A six-pole magnet rotor needs its core lamination, 0.5 mm thick. Sizes are from the shaft axis.

The core is shrunk on a 40.06 mm shaft seat. A key 3 mm wide stands 1.2 mm out of the seat and sets the angle. There are six packs, each 26.5 mm long, and each must sit 3.33 degrees further round than the one before, on the same straight key.

Every pack carries six arc magnets, glued on: inner radius 33.5, 52 degrees wide, 3.5 thick. The sheet must space them evenly. Sheets within a pack must hold together before they reach the shaft; a separate end sheet with plain holes closes each pack.

The sheets are cut from the waste inside a 76 mm stator bore. Peak torque is 75 N m over the whole core, speed 3,000 rpm, and low inertia is welcome. A motor takes 312, so 936,000 a year.

One sheet has to serve six pack angles. I give the bore six notches, one per pole, each shifted by a further 3.33 degrees. Turn a pack on by one pole and the next notch meets the key, with the magnets one step further round. A 2 mm hole marks where to start counting.

The sheet is stamped from M400-50A, 67 mm across. Nibs 1 mm high between the magnets make it 69 mm, which comes out of the 76 mm bore's waste. The nibs leave the magnets about 0.1 mm a side.

Three pegs of 3 mm, half-sheared 0.25 mm out of the sheet, press into the next sheet's pits with 0.02 mm of grip, so a pack leaves the die in one piece. The bore is a plain 40 mm, 0.06 mm tight on the shaft, and carries the torque.

Six 8 mm holes take about 0.37 kg out of the core. They lie under the middle of each magnet, where least flux runs round the yoke.

CAD program (CadQuery, mm):

```python
"""Rotor sheet. Its half-sheared pegs are pressed into the pits of the next sheet."""

import math
import cadquery as cq

SHEET_T = 0.5
SLOTS = 18
SLOT_PITCH = 360 / SLOTS
CORE_SEAT_D = 40
CORE_KEY = (3, 140, 1.8)  # width and height, length, depth in the shaft; it clocks the packs, and is slim so that the rotor can be balanced
KEY_TOP_PLAY, KEY_SIDE_PLAY = 0.3, 0.05
POLES = 6
CORE_D = 67
CORE_HOLE_D, CORE_HOLE_R = 8, 26.8
PACKS = 6
PEG_D, PEG_HEIGHT, PEG_PRESS, PEG_R, PEGS = 3, 0.25, 0.02, 28.5, 3
INDEX_HOLE_D = 2  # 8.3 degrees beside the first pack's notch, which is the nearest to it
MAGNET_ARC = 52
NIB_HEIGHT, NIB_PLAY = 1, 0.2  # between the magnets
SKEWS = [(k - (PACKS - 1) / 2) * SLOT_PITCH / PACKS for k in range(PACKS)]  # from pack to pack, against cogging


def polar(r, degrees):
    return r * math.cos(math.radians(degrees)), r * math.sin(math.radians(degrees))


def circles(places, d, z, height):
    return cq.Workplane("XY", origin=(0, 0, z)).pushPoints(places).circle(d / 2).extrude(height)


POLE_PITCH = 360 / POLES
PEG_PLACES = [polar(PEG_R, 270 + k * 360 / PEGS) for k in range(PEGS)]


def key_notch(size, d):
    """The way for a key in a hub of that bore, along x."""
    width, _, depth = size
    return (
        cq.Workplane("XY")
        .box(d / 2 - depth + width + KEY_TOP_PLAY, width + KEY_SIDE_PLAY, SHEET_T, centered=(False, True, False))
        .edges("|Z and >X")
        .fillet(KEY_TOP_PLAY)
    )


def rotor_sheet():
    """Nibs place the magnets. The bore has a notch for each pack: turned on by one pole, the next pack meets the key one step of skew further."""
    nib_width = CORE_D * math.sin(math.radians(POLE_PITCH - MAGNET_ARC) / 2) - NIB_PLAY
    nib = (
        cq.Workplane("XY")
        .box(2 * NIB_HEIGHT, nib_width, SHEET_T, centered=(True, True, False))
        .edges("|Z")
        .fillet(0.3)
        .translate((CORE_D / 2, 0, 0))
    )
    sheet = cq.Workplane("XY").circle(CORE_D / 2).extrude(SHEET_T)
    for k in range(POLES):
        sheet = sheet.union(nib.rotate((0, 0, 0), (0, 0, 1), (k + 0.5) * POLE_PITCH))

    core_holes = [polar(CORE_HOLE_R, k * POLE_PITCH) for k in range(POLES)]
    sheet = (
        sheet.cut(circles(core_holes, CORE_HOLE_D, 0, SHEET_T))
        .cut(circles([(0, PEG_R)], INDEX_HOLE_D, 0, SHEET_T))
        .cut(circles([(0, 0)], CORE_SEAT_D, 0, SHEET_T))
    )
    notch = key_notch(CORE_KEY, CORE_SEAT_D)
    for k, skew in enumerate(SKEWS):
        sheet = sheet.cut(notch.rotate((0, 0, 0), (0, 0, 1), 90 + k * POLE_PITCH - skew))
    return sheet


result = (
    rotor_sheet()
    .union(circles(PEG_PLACES, PEG_D, SHEET_T, PEG_HEIGHT))
    .cut(circles(PEG_PLACES, PEG_D - PEG_PRESS, 0, PEG_HEIGHT))
)
```
